Hollow shaft between motor, gear and brake of a robot joint. Datum z = 0 is its gear end.

- Wave generator: bore 13.97 mm with a flat 6.3 mm from the axis, z = 0 to 6.2.
- Bearings 15 × 24 × 5 mm at z = 8.3 and 34.5.
- Motor rotor: bore 33 mm, 14 mm long, from z = 17, bonded.
- Brake washers: bore 14.2 mm with a flat 6.4 mm from the axis, z = 39.5 to 45.7.
- Nut M12 × 0.5: seats at z = 45.7 and holds 136 N of springs.
- A circuit board lies at z = 50; keep 1.3 mm off it.
- A still or slowly turning cable sleeve, 7.96 mm across, runs right through. A bush 10 mm across and 6 mm long in the brake end guides it.
- 3,000 rpm; 0.5 N·m rated, 0.9 N·m peak.
- 1,200 a year.

Torque is no problem here: 0.9 N·m on a 14 / 9.5 mm section gives about 2 MPa before the flat is cut. Fits and run-out decide the shaft, so it is 42CrMo4, turned, hardened, and ground on the wave generator, bearing and rotor seats.

Diameters step up from both ends, so each piece slides on from its own side. Both bearings stop against a 17.5 mm shoulder. The rotor comes on from the brake end to a thin rim. Its seat is only 6 mm long; behind it the shaft drops back to 17.5 mm, which saves mass and inertia.

Flats drive the wave generator and the brake washers without loose keys. The 9.5 mm bore clears the cable sleeve and opens to 10 mm for the bush.

The nut stops on a shoulder, so the springs' height does not depend on how hard it is tightened. The thread relief over the bush leaves a wall of just 0.65 mm. It carries 136 N at about 6 MPa, but the nut must be tightened with care.

The model, in CadQuery:

```python
"""Large motor shaft. Its gear end, z = 0 in the brief, lies at z = 45 here."""

import cadquery as cq

GLUE_GAP = 0.03  # play of a small seat that is locked with adhesive
LEAD_IN = 0.4
ROLLER_TOP = 20
PLATE_T = 3.6
BEARING_BORE = 15
BEARING_W = 5
BEARING_PRESS = 0.01
SHAFT_END, SHAFT_BORE, SHAFT_FLAT, SHAFT_SHOULDER = 14, 9.5, 6.3, 17.5
ROTOR_SEAT = 6
MOTOR_BACK_T = 4.5
SLEEVE_BUSH_D, SLEEVE_BUSH_L = 10, 6  # in the rear end of the motor shaft, right under the encoders
NUT_FLANGE = 0.8
NUT_SPIGOT = 0.5
NUT_THREAD = 12
RELIEF_D = 11.3
RELIEF_W = 1.1
MAGNET_T = 1.7
MAGNET_GAP = 1.3
NUT_H = NUT_FLANGE + MAGNET_T

spline_w = 6.5
cup_l = 28
clamp_t = 3.5
standoff_h = 11
stack = 10
winding = 4.5
rotor_bore = 33

cup_z = ROLLER_TOP + clamp_t
plate_z = cup_z + cup_l
spline_z = plate_z - spline_w
motor_z = plate_z + PLATE_T / 2  # face between gear and motor housing; the front bearing begins here
stack_z = plate_z + 8 + winding
winding_z = stack_z + stack + winding  # rear end of the windings
rear_z = winding_z + 1  # rear bearing
back_z = rear_z + MOTOR_BACK_T
clutch_z = rear_z + BEARING_W
board_z = back_z + standoff_h
shaft_top = board_z - MAGNET_GAP
nut_z = shaft_top - NUT_H
nut_seat_z = nut_z - NUT_SPIGOT

end, seat, shoulder, rotor = SHAFT_END / 2, (BEARING_BORE + BEARING_PRESS) / 2, SHAFT_SHOULDER / 2, (rotor_bore - GLUE_GAP) / 2
cam_top, front_top, rotor_z = plate_z - 0.3, motor_z + BEARING_W, stack_z - 2
seat_top, bush_z = clutch_z - 0.2, shaft_top - SLEEVE_BUSH_L
bore, bush, thread, relief = SHAFT_BORE / 2, SLEEVE_BUSH_D / 2, NUT_THREAD / 2, RELIEF_D / 2

outside = [
    (end - LEAD_IN, spline_z), (end, spline_z + LEAD_IN), (end, cam_top),
    (seat - 0.2, cam_top), (seat, cam_top + 0.2), (seat, front_top),
    (shoulder, front_top), (shoulder, rotor_z - 1.2),
    (rotor + 1, rotor_z - 1.2), (rotor + 1, rotor_z),
    (rotor, rotor_z), (rotor, rotor_z + ROTOR_SEAT - LEAD_IN), (rotor - LEAD_IN, rotor_z + ROTOR_SEAT),
    (shoulder, rotor_z + ROTOR_SEAT), (shoulder, rear_z),
    (seat, rear_z), (seat, seat_top - 0.2), (seat - 0.2, seat_top),
    (end, seat_top), (end, nut_seat_z),
    (relief, nut_seat_z), (relief, nut_seat_z + RELIEF_W),
    (thread, nut_seat_z + RELIEF_W), (thread, shaft_top - 0.2), (thread - 0.2, shaft_top),
]
inside = [
    (bore, spline_z), (bore, bush_z),
    (bush, bush_z), (bush, shaft_top - 0.3), (bush + 0.3, shaft_top),
]

shaft = (
    cq.Workplane("XZ")
    .polyline(outside + inside[::-1])
    .close()
    .revolve(360, (0, 0, 0), (0, 1, 0))
)

# From and to: under the wave generator, and under the brake's washers.
for low, high in [(spline_z, cam_top), (seat_top, shaft_top)]:
    flat = (
        cq.Workplane("XY")
        .box(2, SHAFT_END, high - low, centered=(False, True, False))
        .translate((SHAFT_FLAT, 0, low))
    )
    shaft = shaft.cut(flat)

result = shaft
```
